An air cylinder slows its piston by trapping air at the end of the stroke. This ring, in the mouth of each cap, must seal round the piston's cushion boss, let air in freely the other way, and be the soft stop for the piston.

Put z = 0 on the floor of its seat, with the piston on the +z side. The seat is 25.8 mm wide, with a 26.8 mm groove from z = 1 to 3 and a 29 mm recess from z = 4 to 5. Inside the floor is a 19 mm pocket. The boss is 17.2 to 17.5 mm, with a nose that starts at 14.8 mm. The piston's flat face must stop at z = 6.

Trapped air has to reach a 1.6 mm hole in the floor, 12 mm from the axis, even with the piston at rest. Stop force: 483 N at 6 bar, 965 N at 12 bar. It works greased at -20 to 80 °C. Make 100,000 a year.

One moulded TPU ring can be lip, static seal and buffer, because TPU is both elastic and tough.

The lip is about 0.8 mm thick at its edge and 16.3 mm across when free, so it grips the boss. It points towards the piston: trapped air presses it on, and air from the cap lifts it.

The heel ends at 22 mm diameter, inside the bypass hole. It is moulded 0.2 mm long, and the 26.8 mm bead snapped into the groove keeps it pressed on the floor. Four flutes, 2.5 mm wide, carry air down the outside to the hole. Notches 0.7 mm deep across the stop face keep them fed when the piston is at rest.

The flange is 28 mm wide and 2 mm thick. Its face has about 245 mm² left after the notches, so 965 N gives 3.9 MPa there. The ledge under the flange bears on less, about 82 mm² between the flutes: up to 11.8 MPa if the heel carries nothing. The TPU grade must stand that at 80 °C.

The mould parts and is gated at the flange, away from the lip; bead and lip strip off the steel.

The part in build123d (millimetres):

```python
"""Cushion seal. z = 0 is the floor that its heel seals on. Its lip lets air in but not out, its flutes feed the bypass, and its flange is the end buffer."""

from build123d import *

POCKET_D = 19
CUSHION_SEAT_D, CUSHION_DEPTH, CUSHION_GROOVE_D, CUSHION_GROOVE_UP = 25.8, 5, 26.8, 1
BUFFER_SEAT_L = 1
BEAD_W = 2
PLAY = 0.1
BUFFER_H = 1
LIP_D, LIP_H, LIP_T, LIP_ROOT, LIP_GAP, SEAL_BORE = 16.3, 4, 0.7, 1.8, 0.4, 20.6  # cushion seal
HEEL_D, HEEL_H, HEEL_SQUEEZE, BUFFER_D = 22, 1.2, 0.2, 28  # the bead keeps the heel pressed on the seat's floor
FLUTES, FLUTE_W, FLUTE_ROOT_D, NOTCH_DEPTH = 4, 2.5, 23.2, 0.7


def seal(*section):
    with BuildPart() as ring:
        with BuildSketch(Plane.XZ):
            Polygon(*section, align=None)
        revolve(axis=Axis.Z)
    return ring.part


face, flange, bead = CUSHION_DEPTH + BUFFER_H, CUSHION_DEPTH - BUFFER_SEAT_L, CUSHION_GROOVE_UP + BEAD_W
seat, barb, lip = CUSHION_SEAT_D / 2, CUSHION_GROOVE_D / 2, LIP_D / 2
with BuildPart() as ring:
    add(seal((POCKET_D / 2, -HEEL_SQUEEZE), (HEEL_D / 2, -HEEL_SQUEEZE), (FLUTE_ROOT_D / 2, HEEL_H), (seat - PLAY, HEEL_H), (barb, bead - LIP_T / 2), (barb, bead), (seat, bead),
             (seat, flange), (BUFFER_D / 2, flange), (BUFFER_D / 2, face), (SEAL_BORE / 2, face), (SEAL_BORE / 2, LIP_ROOT),
             (SEAL_BORE / 2 - LIP_GAP, LIP_ROOT), (lip + LIP_T, LIP_H + LIP_T / 2), (lip, LIP_H)))
    with PolarLocations(FLUTE_ROOT_D / 2, FLUTES, start_angle=180 / FLUTES):
        Box(BUFFER_D, FLUTE_W, 2 * face, align=(Align.MIN, Align.CENTER, Align.CENTER), mode=Mode.SUBTRACT)
        with Locations((0, 0, face)):
            Box(BUFFER_D - SEAL_BORE, FLUTE_W, 2 * NOTCH_DEPTH, mode=Mode.SUBTRACT)

result = ring.part
```
